A battery box has a recessed front panel, and to each side of it a flat piece must close the front and carry a toggle latch for the lid. Sizes are from the box's middle and bottom edge. The panel's cheek ends 128 mm out; the tray is 288 mm wide to each side, and its shelf edge lies 32 to 34 mm up. An end wall meets the piece from behind at 271 mm. The lid's skirt hangs 0.5 mm in front, from 71 down to 54 mm. The latch pulls with 300 N; its base is centred 197 mm out, reaches down to 24.5 mm, and has 3 mm rivets at 28.5 and 38.5 mm. Rivet tails of its catch stand behind the skirt, 65 mm up and 7 mm to each side of the latch's centre. Splashes and grit reach it. Make 600 a year, left and right.

A flat sheet can be turned over to serve left and right, so I allow no bends and cut one outline by laser. S355, 1.5 thick, welds to shelf and end wall. Each rivet takes 150 N, which presses on its hole with 150 / (3 x 1.5) = 33 N/mm².

The piece runs from 129 to 288 mm, leaving a 1 mm seam at the cheek. Left open, this seam would let splashes and grit into the box from the top of the shelf at 34 mm up to 68 mm. So once the box is painted, a bead of polyurethane sealant fills it over these 34 mm and is wiped flush. Its top edge is at 68 mm, so it overlaps the lid's skirt by 14 mm and keeps splashes out there. Its lower edge is at 24 mm near the latch, which backs the whole latch base, and steps up to 32 mm beyond 230 mm.

The catch's rivet tails are thicker than the 0.5 mm gap behind the skirt. A notch in the top edge, 22 wide and 8 deep, lets them pass as the lid shuts.

One hole stays open. The lid is cut away for the panel out to 135 mm, so from 129 to 135 mm no skirt hangs in front of the piece. Between its top edge and the lid, a hole 6 mm wide and about 5 mm high lets splashes and grit in. A foam pad glued under the lid, reaching down behind the top edge, must close it.

The model, in FreeCAD:

```python
"""Front wing. Carries a latch; a seam parts it from the cheek. The left one is the right one turned over."""

import math
import FreeCAD as App
import Part
from FreeCAD import Vector

BOX_W = 576
BOX_L = 227
SHEET = 1.5
SHELF_Z = 32
LID_GAP = 0.5
FRONT_Y = -BOX_L + SHEET + LID_GAP  # outer face of the front panel
RECESS, RECESS_W, SEAM = 15, 224, 1
PANEL_Y = FRONT_Y + RECESS
APRON_W = 460
APRON_Z = 24
FRONT_H = 68
RIVET_HOLE = 3.1
LATCH_X, LATCH_Z = 197, 46.5  # the lever's pivot
LATCH_REACH = 15
LATCH_WIRE = 2.5
LATCH_HOLES = (-8, -18)
CATCH_Z = LATCH_Z + LATCH_REACH - LATCH_WIRE
CATCH_W = 22


def polar(radius, degrees):
    return radius * math.cos(math.radians(degrees)), radius * math.sin(math.radians(degrees))


def mirrored(half):
    return [(-x, y) for x, y in half] + half[::-1]


CHEEK = SHEET * math.tan(math.pi / 8)
CHEEK_END = (RECESS_W / 2 + RECESS, FRONT_Y)
FRONT_INSIDE = mirrored([tuple(v + polar(SHEET, 45)[0] for v in CHEEK_END), (RECESS_W / 2 + CHEEK, PANEL_Y + SHEET)])
WING_X = FRONT_INSIDE[-1][0] + SEAM  # above the shelf the seam is filled with sealant, after painting

outline = [(WING_X, APRON_Z), (APRON_W / 2, APRON_Z), (APRON_W / 2, SHELF_Z), (BOX_W / 2, SHELF_Z), (BOX_W / 2, FRONT_H), (WING_X, FRONT_H)]
profile = Part.makePolygon([Vector(x, y, 0) for x, y in outline + outline[:1]])
wing = Part.Face(profile).extrude(Vector(0, 0, SHEET))

for at in LATCH_HOLES:
    wing = wing.cut(Part.makeCylinder(RIVET_HOLE / 2, SHEET, Vector(LATCH_X, LATCH_Z + at, 0)))

# clear of the catch's rivets
notch = Part.makeBox(CATCH_W, 2 * (FRONT_H - CATCH_Z - 1), SHEET, Vector(LATCH_X - CATCH_W / 2, CATCH_Z + 1, 0))
notch = notch.makeFillet(3, [e for e in notch.Edges if e.BoundBox.ZLength > SHEET / 2])
wing = wing.cut(notch)

result = wing
Part.show(result)
```
